This shaft takes the drive from a coupling to the far end of a long winch drum and carries that end in a bearing. Positions are measured from the winch's cheek plate.

- Coupling hub: 133 to 161 mm, 14 mm bore, keyway for a 5 × 5 key.
- Drum hub: 200 to 229 mm, 14 mm bore, same keyway, aluminium.
- Spacer: 229 to 250 mm, 12 mm bore.
- Bearing 6201: 250 to 260 mm, 12 mm bore.

An end washer with an M5 screw must clamp bearing ring, spacer and drum hub together lengthwise. The torque is 12 N m in normal work and 24 N m at peak, in both directions. The bearing carries up to 150 N across the shaft. It runs indoors, inside the drum, with no chance to see it without taking the winch apart. Quantity: 20 a year.

The clamped stack decides the form. A 20 mm collar from 161 to 200 mm stops the drum hub on one side and the coupling on the other. The hub's seat is 13.99 mm and steps down to an 11.99 mm journal at 228.5 mm, just inside the hub. The spacer therefore presses on the hub and not on the step. The shaft ends at 259.5 mm, 0.5 mm short of the bearing's face, and has an M5 thread 12 mm deep.

Both keyways are 25 mm long and 3 mm deep. At 24 N m the key carries 24 / 0.007 = 3.4 kN. Over 20 × 2 mm in the aluminium hub that is about 86 MPa. Counting only an 11 mm core at the keyway, the shaft sees 92 MPa in shear.

The journal carries no torque. 150 N over 26 mm gives 3.9 N m, or 23 MPa.

C45 bright bar suits these stresses. It is turned, the keyways are milled, and it is blackened against rust without spoiling the fits.

CAD program (build123d, mm):

```python
"""Drum shaft. Carries a long drum's far end. A bellows coupling drives it, so the drum runs on its own two bearings alone."""

from collections import namedtuple
from build123d import *

END_Z = 248
END_T = 12
SHAFT_D, SHAFT_COLLAR = 14, 85  # diameter of the two keyed seats, and where the coupling starts
KEY_W = 5
KEY_LENGTH = 25
KEY_TOP = 9
END_BEARING = (12, 32, 10)
DRIVE_BOSS = 29
DRUM_START, SHORT_DRUM, LONG_DRUM = 10, 104, 219  # between the flanges
EXTRA = LONG_DRUM - SHORT_DRUM
DRUM_SHAFT_D = 20
COUPLING_LENGTH = 76
COUPLING_HUB = 28
END_BEARING_Z = END_Z + END_T - END_BEARING[2]
PITCH = {3: 0.5, 4: 0.7, 5: 0.8, 6: 1, 8: 1.25, 10: 1.5}
DOWN = (0, 0, -1)
Bore = namedtuple("Bore", "at along d depth tap tap_depth sink ream flat", defaults=(0, 0, 0, 0, False))


def tapped(at, along, m, depth):
    return Bore(at, along, round(m - PITCH[m], 1), depth + 3 * PITCH[m], m, depth)


def bore(holes):
    """Cuts the holes from the part that is being built."""
    tools = []
    for h in holes:
        mouth = Plane(h.at, z_dir=h.along)
        tools.append(Solid.make_cylinder(h.d / 2, h.depth, mouth))
        if h.tap:
            tools.append(Solid.make_cylinder(h.tap / 2, h.tap_depth, mouth))
        if h.sink:
            tools.append(Solid.make_cone(h.sink / 2, h.d / 4, h.sink / 2 - h.d / 4, mouth))
    add(tools, mode=Mode.SUBTRACT)


def spin(*points, mode=Mode.ADD):
    """Revolves a half section (r, z) about z; a point with a third number is reached by an arc of that radius."""
    with BuildSketch(Plane.XZ) as half:
        with BuildLine():
            for a, b in zip(points, points[1:] + points[:1]):
                RadiusArc(a[:2], b[:2], b[2]) if len(b) > 2 else Line(a[:2], b[:2])
        make_face()
    revolve(half.sketch, Axis.Z, mode=mode)


DRUM_END = DRUM_START + SHORT_DRUM
SHAFT_SHOULDER, SHAFT_END = SHAFT_COLLAR + EXTRA, END_BEARING_Z + END_BEARING[2] - 0.5
KEY_Z = SHAFT_COLLAR + DRIVE_BOSS / 2
COUPLING_END = SHAFT_COLLAR + COUPLING_LENGTH
SHAFT_START, COUPLING_KEY_Z = COUPLING_END - COUPLING_HUB, COUPLING_END - COUPLING_HUB / 2
SHAFT_END_HOLE = tapped((0, 0, SHAFT_END), DOWN, 5, 12)


def key_slot(z, length, out, tight=0):
    with BuildSketch(Plane.YZ.offset(KEY_TOP - KEY_W)) as slot:
        with Locations((0, z)):
            SlotOverall(length, KEY_W - tight, rotation=90)
    return extrude(slot.sketch, out, mode=Mode.PRIVATE)


r, journal, R, step = (SHAFT_D - 0.01) / 2, (END_BEARING[0] - 0.01) / 2, DRUM_SHAFT_D / 2, DRUM_END + EXTRA - 0.5
with BuildPart() as shaft:
    spin((0, SHAFT_START), (r - 0.5, SHAFT_START), (r, SHAFT_START + 0.5), (r, COUPLING_END), (R, COUPLING_END), (R, SHAFT_SHOULDER),
         (r, SHAFT_SHOULDER), (r, step - 1), (journal, step), (journal, SHAFT_END - 0.5), (journal - 0.5, SHAFT_END), (0, SHAFT_END))
    add([key_slot(z, KEY_LENGTH, 4) for z in (COUPLING_KEY_Z, KEY_Z + EXTRA)], mode=Mode.SUBTRACT)
    bore([SHAFT_END_HOLE])

result = shaft.part
```
